- Takes the whole battery current of a six-arm drone from one switch and shares it among twelve fuses.
- Positions from the frame's centre; arms at 30, 90, 150, 210, 270 and 330 degrees.
- The switch's M8 stud stands at x 0, y −63.
- A current sensor sits astride the supply path at y −82, set on from above. Its window is 24.4 mm wide, 6 mm deep and open below; it is 18 mm long, and one M4 screw holds it.
- Fuses: one on each side of each arm, 24 mm from its line, with M6 holes 42 mm apart. The outer hole is 160 mm out.
- Insulators with M6 studs: radius 120, at 60, 120, 240 and 300 degrees.
- A small fuse block needs an M4 thread at x 120, y 0.
- 430 A steady, 1,390 A in short peaks.
- Access from above only. Yearly need: 30.

The fuses' inner holes fall 118 mm out and 24 mm aside, a radius of 120.4 mm. A ring of 120 mm mean radius therefore runs through all twelve as well as the insulators. It is 16 × 6 mm copper with 20 mm round pads at the holes.

One bar, 24 × 6 mm, brings the current from the switch to the ring and fits the sensor's window. At the sensor's M4 thread 120 mm² remain: 3.6 A/mm² in steady flight and 11.6 at peak. Even with no cooling, that peak warms the copper by only about 0.7 K a second.

The current then splits both ways. The first fuse pads see up to 695 A on 84 mm², or 8.3 A/mm², again only at peaks.

The fuse holes are tapped M6 in the 6 mm thickness, so a fuse can be changed from above. The flat shape is laser-cut, tapped and tinned.

The part in build123d (millimetres):

```python
"""Plus busbar."""

import math
from build123d import *

ARMS = {90: (0, 177, 34), 270: (0, 21, 74), 30: (1, 38, 87), 150: (-1, 171, 158), 210: (1, 96, 95), 330: (-1, 45, 28)}
CLEAR = {3: 3.4, 4: 4.5, 5: 5.5, 6: 6.6, 8: 9}
BUS_R = 120
RING_W = 16
BUS_W = 24
BUS_T = 6
INSULATOR_ANGLES = (60, 120, 240, 300)
CONTACTOR_Y = -50
CONTACTOR_STUDS = 13
SENSOR_Y = -82
BRANCH_FUSE_AT, BRANCH_FUSE_HOLES, MINUS_LUG = (139, 24), 42, (140, 7)  # along and across an arm, once on each side


def polar(radius, angle):
    return radius * math.cos(math.radians(angle)), radius * math.sin(math.radians(angle))


def at_branches(spot, z=0):
    """A place for each of the twelve drives, with X along its arm."""
    return [Rot(0, 0, bearing) * Pos(spot[0], s * spot[1], z) for bearing in ARMS for s in (1, -1)]


INSULATORS = [polar(BUS_R, a) for a in INSULATOR_ANGLES]
FUSE_PAD, FUSE_POST = ((BRANCH_FUSE_AT[0] + s * BRANCH_FUSE_HOLES / 2, BRANCH_FUSE_AT[1]) for s in (-1, 1))
FUSE_PADS, FUSE_POSTS, MINUS_LUGS = ([tuple(at.position)[:2] for at in at_branches(spot)] for spot in (FUSE_PAD, FUSE_POST, MINUS_LUG))
RING_TAP = (BUS_R, 0)


def holes(*sets):
    """Cuts round holes out of the open sketch: pairs of a diameter and its places."""
    for d, spots in sets:
        with Locations(*spots):
            Circle(d / 2, mode=Mode.SUBTRACT)


PLUS_BAR_THREADS = {6: FUSE_PADS, 4: [(0, SENSOR_Y), RING_TAP]}


def bus_ring(pads):
    """A ring with a pad at each insulator, and further pads."""
    Circle(BUS_R + RING_W / 2)
    Circle(BUS_R - RING_W / 2, mode=Mode.SUBTRACT)
    with Locations(*INSULATORS, *pads):
        Circle(BUS_W / 2 - 2)


stud = CONTACTOR_Y - CONTACTOR_STUDS
with BuildPart() as bar:
    with BuildSketch():
        bus_ring(FUSE_PADS)
        with Locations((0, stud + 11)):
            Rectangle(BUS_W, BUS_R + stud + 11, align=(Align.CENTER, Align.MAX))
        holes((CLEAR[6], INSULATORS), (CLEAR[8], [(0, stud)]), *PLUS_BAR_THREADS.items())
    extrude(amount=BUS_T)

result = bar.part
```
